Closes one end of a spraying drone's body and carries three arms. Datum: body centre at beam mid-height; x toward this end, y sideways, z up; mm.

- Box beams, 55 high, inner faces y ±150, ending at x 287.5 there and 290 outside; M5 bolts at x 197, 225, 268, z ±18. Cable holes, 18 across: x 246, z -14.
- Arm spigots, 48 across, 55 long, start 34 inboard of their pivots: (440, 0, 3), rising 8°; (328.5, ±204, 0), swept 13° endward. M4 screws enter from above and below, 11 past the mouth.
- Battery socket: M5 at y ±38, z 13, on the face at x 210.
- Screw points: top cover (247, ±120), (338, ±62), z 73; electronics plate (240 and 304, ±74), z 30; power board (232 and 280, ±66), z -30; lower cover (236, ±100), (304, ±48), z -22.

Each motor lifts 173 N, 678 beyond a side pivot, 443 beyond the end one. Wet, chemical spray. 2,000 a year.

Three angled sockets and more than thirty screw points in one piece, 2,000 times a year, call for moulding. Glass-filled nylon gives the stiffness and stands the spray.

Apart from its sockets and posts, the frame is as deep as the beams. A 2.4 mm deck lies at mid-height with 3.5 mm ribs above and below, so both mould halves draw straight, with 0.6° of draft. The side sockets' walls run on as ribs right across, so one arm's bending meets the other's.

A side arm puts 173 N x 712 mm = 123 N m on its socket's mouth. Over a 55 mm spigot that is about 123 / 0.037 = 3.3 kN each way. The sockets are therefore ribs round the spigot, cored between to avoid thick nylon; in the side sockets a 3 mm rib at the screws closes the ring. Slides core their mouths, and they are bored after moulding, because shrinkage would spoil the fit.

Bolts into the beams and battery socket get 8 mm holes for metal inserts. The electronics and the lower cover are screwed into hollow posts; the top cover's screws pass up through theirs.

The model, in CadQuery:

```python
"""End frame, drawn with this end on -x, so x runs against the brief's. z = 0 is beam mid-height; the constants from 495 to 598 are heights from the floor, 525 below it."""

import math
import cadquery as cq

ARM_Z = 525
SIDE_HINGE = (328.5, 204)
SIDE_SWEEP = 13
END_HINGE = (440, 528)
END_RISE = 8
ROOT_BACK = -34
SPIGOT_D = 48
SPIGOT_END = -89
SPIGOT_SCREW = -45
BEAM_Y = 150
BEAM_H = 55
FRAME_X, FRAME_LUG, FRAME_WALL, FRAME_DECK, FRAME_DRAFT = 210, 187, 4, 2.4, 0.6
FRAME_EDGE = [(-287.8, BEAM_Y), (-290.5, 178.4), (-349, 164.9), (-374, 108), (-380, 0)]
FRAME_RIB, FRAME_COVE = 3.5, 0.8  # a larger radius where ribs and deck cross would leave voids there
GEAR_BOLTS = (197, 225)
INNER_SCREW_X = 268
BOLT_Z = 18
INSERT_D = 8
TRUNK_HOLE = (-246, -14, 18)
COVER_POSTS, COVER_POST_Z = ((-247, 120), (-338, 62)), 598
SHELL_POSTS, SHELL_POST_Z = ((-236, 100), (-304, 48)), 503
BOARD_X = -256
BOARD_HOLES = (24, 66)
BOARD_Z = 495
PLATE_X = -272
PLATE_HOLES = (32, 74)
PLATE_Z = 555
SOCKET_SCREWS = (38, 538)


def tan(a):
    return math.tan(math.radians(a))


def sin(a):
    return math.sin(math.radians(a))


def cos(a):
    return math.cos(math.radians(a))


def both(points):
    """Each point (x, y) and its mirror image across y = 0."""
    return [(x, s * y) for x, y in points for s in (1, -1)]


def corners(x, y, cx=0):
    return both([(cx + x, y), (cx - x, y)])


def closed(half):
    """A whole outline from its half on +y."""
    return half + [(x, -y) for x, y in reversed(half) if y]


def outline(points, radius=0):
    """A polygon; a point's third number, or radius, rounds that corner."""
    face = cq.Face.makeFromWires(cq.Wire.makePolygon([cq.Vector(p[0], p[1], 0) for p in points], close=True))
    for p in points:
        if r := p[2] if len(p) > 2 else radius:
            corner = cq.Vector(p[0], p[1], 0)
            face = face.fillet2D(r, [min(face.Vertices(), key=lambda v: (v.Center() - corner).Length)])
    return face


def oblong(x0, x1, y0, y1, radius=0):
    return outline([(x0, y0), (x1, y0), (x1, y1), (x0, y1)], radius)


def tapered(sketch, z0, z1, draft=0, plane=cq.Plane.XY()):
    """The sketch drawn from z0 to z1 along the plane's normal; it narrows by the draft on the way."""
    solid = cq.Solid.extrudeLinear(sketch, cq.Vector(0, 0, z1 - z0), taper=draft)
    return solid.moved(cq.Location(plane) * cq.Location(cq.Vector(0, 0, z0)))


def ridged(sketch, low, high, draft, plane=cq.Plane.XY()):
    """The sketch drawn both ways from a parting line, with draft."""
    return tapered(sketch, 0, high, draft, plane).fuse(tapered(sketch, 0, low, draft, plane)).clean()


def rod(d, a, b, draft=0):
    """A round bar from a to b, d across at a; it narrows by the draft."""
    a, b = cq.Vector(a), cq.Vector(b)
    length = (b - a).Length
    if draft:
        return cq.Solid.makeCone(d / 2, d / 2 - length * tan(draft), length, a, b - a)
    return cq.Solid.makeCylinder(d / 2, length, a, b - a)


def post(d, x, y, z0, z1, draft=0):
    return rod(d, (x, y, z0), (x, y, z1), draft)


def slab(x0, x1, y0, y1, z0, z1):
    return cq.Solid.makeBox(x1 - x0, y1 - y0, z1 - z0, cq.Vector(x0, y0, z0))


def turned(profile):
    """A solid of revolution about z from points (radius, z)."""
    face = outline(profile).moved(cq.Location(cq.Plane.XZ()))
    return cq.Solid.revolve(face, 360.0, cq.Vector(0, 0, 0), cq.Vector(0, 0, 1))


def footed(d, a, b, draft, radius):
    """A boss from a to b, d across at a, where a radius blends it into its floor."""
    a, b = cq.Vector(a), cq.Vector(b)
    r, length = d / 2, (b - a).Length
    boss = turned([(0, -0.5), (r + radius + 0.2, -0.5), (r + radius + 0.2, 0), (r, 0, radius), (r - length * tan(draft), length), (0, length)])
    return boss.moved(cq.Location(cq.Plane(a, None, b - a)))


def bores(holes):
    """The room of holes (mouth, direction, diameter, depth, ...); a tapped hole stands at its major diameter, a blind one ends in the drill's point."""
    rooms = []
    for at, along, d, depth, *kind in holes:
        along = cq.Vector(along).normalized()
        floor = cq.Vector(at) + along * depth
        if "blind" in kind:
            drill = turned([(0, -d / 2 / tan(59)), (d / 2, 0), (d / 2, depth), (0, depth)])
            quarter = cq.Location(cq.Vector(0, 0, 0), cq.Vector(0, 0, 1), 90)
            rooms.append(drill.moved(cq.Location(cq.Plane(floor, None, along * -1)) * quarter))
        else:
            rooms.append(rod(d, at, floor))
    return rooms


def stack(shapes):
    """Several shapes on one workplane, to cut or join at once."""
    return cq.Workplane("XY").newObject(shapes)


UP = cq.Vector(0, 0, 1)


def level_frame(at, out):
    """x along an arm from its pivot's station, rolled about the arm until z points up."""
    out = cq.Vector(out)
    return cq.Plane(at, out, out.cross(UP.cross(out)))


SOCKETS = [level_frame((-END_HINGE[0], 0, END_HINGE[1] - ARM_Z), (-cos(END_RISE), 0, sin(END_RISE)))]
SOCKETS += [level_frame((-SIDE_HINGE[0], s * SIDE_HINGE[1], 0), (-sin(SIDE_SWEEP), s * cos(SIDE_SWEEP), 0)) for s in (-1, 1)]
FRAME_HOLES = [((-x, s * (BEAM_Y + 1), z), (0, -s, 0), INSERT_D, 7) for x in (*GEAR_BOLTS, INNER_SCREW_X) for z in (BOLT_Z, -BOLT_Z) for s in (1, -1)]
FRAME_HOLES += [((TRUNK_HOLE[0], s * (BEAM_Y + 1), TRUNK_HOLE[1]), (0, -s, 0), TRUNK_HOLE[2], 7) for s in (1, -1)]
FRAME_HOLES += [((1 - FRAME_X, s * SOCKET_SCREWS[0], SOCKET_SCREWS[1] - ARM_Z), (-1, 0, 0), INSERT_D, 7) for s in (1, -1)]
FRAME_HOLES += [(at.toWorldCoords((SPIGOT_SCREW, 0, s * (BEAM_H / 2 + 0.5))), at.zDir * -s, 4.3, 6) for at in SOCKETS for s in (1, -1)]
SOCKET_END, SOCKET_WIDTH, SOCKET_D, SOCKET_CROWN, WINDOW = SPIGOT_END - 1, 55, 56, 68, (28, 18)
SOCKET_BAYS = ((-60, -53), (-72, -64.5), (-85.5, -76.5))  # the inner half is ribbed, and bored in line
SOCKET_HOOP = 3  # a rib at the screws that closes each side socket's ring across its core windows
WALL_COVE = 8
SOCKET_BORES = [(at.toWorldCoords((ROOT_BACK, 0, 0)), at.xDir * -1 , SPIGOT_D, ROOT_BACK - SOCKET_END + 6, "blind") for at in SOCKETS]
FRAME_PLAN = closed([(-FRAME_X, BEAM_Y - FRAME_WALL), (-FRAME_LUG, BEAM_Y - FRAME_WALL), (-FRAME_LUG, BEAM_Y), *FRAME_EDGE])
RIB_Y, PILOT_DEPTH = (SOCKET_WIDTH - FRAME_RIB) / 2, 11
SCREW_POSTS = [(x, y, z - ARM_Z) for points, z in ((both(SHELL_POSTS), SHELL_POST_Z), (corners(*BOARD_HOLES, BOARD_X), BOARD_Z), (corners(*PLATE_HOLES, PLATE_X), PLATE_Z)) for x, y in points]


def plan_frame(at):
    """A socket's frame seen from above, on the frame's parting plane."""
    return cq.Plane((at.origin.x, at.origin.y, 0), (at.xDir.x, at.xDir.y, 0), (0, 0, 1))


def socket_block(at):
    """Two side walls, and between them a ring at the mouth and three ribs round the spigot."""
    h, w, plan = BEAM_H / 2, SOCKET_WIDTH / 2, plan_frame(at)
    body = slab(-120, 0, -40, 40, -h, h).fuse(rod(SOCKET_CROWN, (-120, 0, 0), (SOCKET_BAYS[1][0] + 6, 0, 0))).clean()
    walls = oblong(SOCKET_END, ROOT_BACK + (6 if at is SOCKETS[0] else -2), -w, w)
    return body.moved(cq.Location(at)).intersect(ridged(walls, -50, 50, FRAME_DRAFT, plan))


def socket_bays(at):
    """Pockets from above and below between a socket's ribs and in the corners round its ring, and a window in the deck behind it for the arm's leads."""
    w, plan, end = SOCKET_WIDTH / 2 - FRAME_RIB + 0.5, plan_frame(at), at is SOCKETS[0]
    ring = rod(SOCKET_D, (-80, 0, 0), (0, 0, 0)).moved(cq.Location(at))
    aft, mouth = math.copysign(1, plan.yDir.x), ROOT_BACK - FRAME_WALL
    (first, second, third), pockets = SOCKET_BAYS, []
    for s in (1, -1):
        shift = 4.5 * (end and s < 0)  # the end socket rises, so its underside lies further out

        def pocket(x0, x1, y0=-w, y1=w):
            return tapered(oblong(x0 + shift, x1 + shift, y0, y1, 2 * FRAME_COVE), s * 50, s * FRAME_DECK / 2 * end, FRAME_DRAFT, plan)

        window = oblong(SOCKET_END - WINDOW[0], SOCKET_END, -WINDOW[1], WINDOW[1], 2 * FRAME_COVE)
        pockets += [pocket(*third), tapered(window, s * 50, 0, FRAME_DRAFT, plan)]
        if end:
            pockets += [pocket(*first), pocket(*second), pocket(first[0], mouth - 2).cut(ring)]
            if s < 0:
                pockets.append(pocket(SOCKET_END - 10, SOCKET_END))
        else:
            inner, outer = (first[0], SPIGOT_SCREW - SOCKET_HOOP / 2), (SPIGOT_SCREW + SOCKET_HOOP / 2, mouth)  # the rib behind these stands in line with the beam's wall
            pockets += [pocket(*second), pocket(*inner).cut(ring), pocket(*outer, *sorted((aft * w, -aft * (w + 3.9)))).cut(ring)]
            pockets += [pocket(*bay, *sorted((aft * 8, aft * w))) for bay in (inner, outer)]  # windows core out what the slide leaves thick
    return pockets


def frame_ribs():
    """The walls of each socket run on at full depth: the end socket's to the back wall, the side sockets' right across."""
    lines = [((-2 - SOCKET_END - END_HINGE[0], y), (-FRAME_X - 2, y)) for y in (RIB_Y, -RIB_Y)]
    for y in (RIB_Y, -RIB_Y):
        start = plan_frame(SOCKETS[2]).toWorldCoords((SOCKET_END + 2, y, 0))
        knee = start.x + (start.y - RIB_Y) * tan(SIDE_SWEEP)
        lines += [((start.x, s * start.y), (knee, s * RIB_Y)) for s in (1, -1)] + [((knee, RIB_Y), (knee, -RIB_Y))]
    ribs = []
    for a, b in lines:
        along = cq.Plane((*a, 0), (b[0] - a[0], b[1] - a[1], 0), (0, 0, 1))
        ribs.append(oblong(0, math.dist(a, b), -FRAME_RIB / 2, FRAME_RIB / 2).moved(cq.Location(along)))
    return ribs


def wall_coves():
    """The end socket's walls reach below the frame's ribs, and run out into them in a radius."""
    x, z, r = -SOCKET_END - END_HINGE[0], -BEAM_H / 2, WALL_COVE
    cove = (
        cq.Workplane("XZ", origin=(0, SOCKET_WIDTH, 0))
        .moveTo(x - 1, z - r)
        .lineTo(x, z - r)
        .threePointArc((x + r - r * cos(45), z - r + r * sin(45)), (x + r, z))
        .lineTo(x + r, z + 1)
        .lineTo(x - 1, z + 1)
        .close()
        .extrude(2 * SOCKET_WIDTH)
        .val()
    )
    return [cove.intersect(ridged(rib, -50, 50, FRAME_DRAFT)) for rib in frame_ribs()[:2]]


def frame_cells():
    """The rooms above the deck between walls, ribs and sockets, with their corners and floors rounded."""
    h, deck, top = BEAM_H / 2, FRAME_DECK / 2, BEAM_H / 2 + 1
    edge = outline(closed([(-FRAME_X, BEAM_Y), *FRAME_EDGE])).outerWire()
    inside = edge.offset2D(0.4 - FRAME_WALL - h * tan(FRAME_DRAFT), "intersection")[0]
    blocks = [oblong(SOCKET_END, 0, -SOCKET_WIDTH / 2, SOCKET_WIDTH / 2).moved(cq.Location(plan_frame(at))) for at in SOCKETS]
    plan = cq.Face.makeFromWires(inside).cut(*frame_ribs(), *blocks).clean()  # on the parting plane
    cells = []
    for face in plan.Faces():
        rim = face.outerWire().offset2D(top * tan(FRAME_DRAFT), "intersection")[0]
        cell = tapered(cq.Face.makeFromWires(rim), top, deck, FRAME_DRAFT)
        cells.append(cq.Workplane(obj=cell).edges("not >Z").fillet(FRAME_COVE).val())
    return cells


def make_end_frame():
    h, deck, cells = BEAM_H / 2, FRAME_DECK / 2, frame_cells()
    frame = cq.Workplane(obj=ridged(outline(FRAME_PLAN), -h, h, FRAME_DRAFT))
    frame = frame.cut(stack(cells + [cell.mirror("XY") for cell in cells]))
    frame = frame.cut(stack([post(1.2, x, y, 0, s * h, -1.2) for x, y in both([FRAME_EDGE[3]]) for s in (1, -1)]))  # a seam at each corner of the face
    for at in SOCKETS:
        frame = frame.union(stack([socket_block(at)]))
        for room in (slab(ROOT_BACK, 0, -36, 36, -36, 36).moved(cq.Location(at)), *socket_bays(at)):
            frame = frame.cut(stack([room]))
    frame = frame.union(stack(wall_coves()))
    for x, y in both(COVER_POSTS):
        top = COVER_POST_Z - ARM_Z
        frame = frame.union(footed(15, (x, y, deck), (x, y, top), 1, FRAME_COVE))
        frame = frame.cut(stack([post(10.6, x, y, -deck, top - 3, 1), post(3.8, x, y, 0, top)]))
    for x, y, top in SCREW_POSTS:
        way = math.copysign(1, top)
        frame = frame.union(footed(8.8, (x, y, way * deck), (x, y, top), 0.7, FRAME_COVE))
        frame = frame.cut(stack([post(4.8, x, y, -way * deck, top - way * PILOT_DEPTH, 0.7), post(2.4, x, y, top, top - way * (PILOT_DEPTH + 1), 0.5)]))
    return frame.cut(stack(bores(SOCKET_BORES + FRAME_HOLES)))


result = make_end_frame()
```
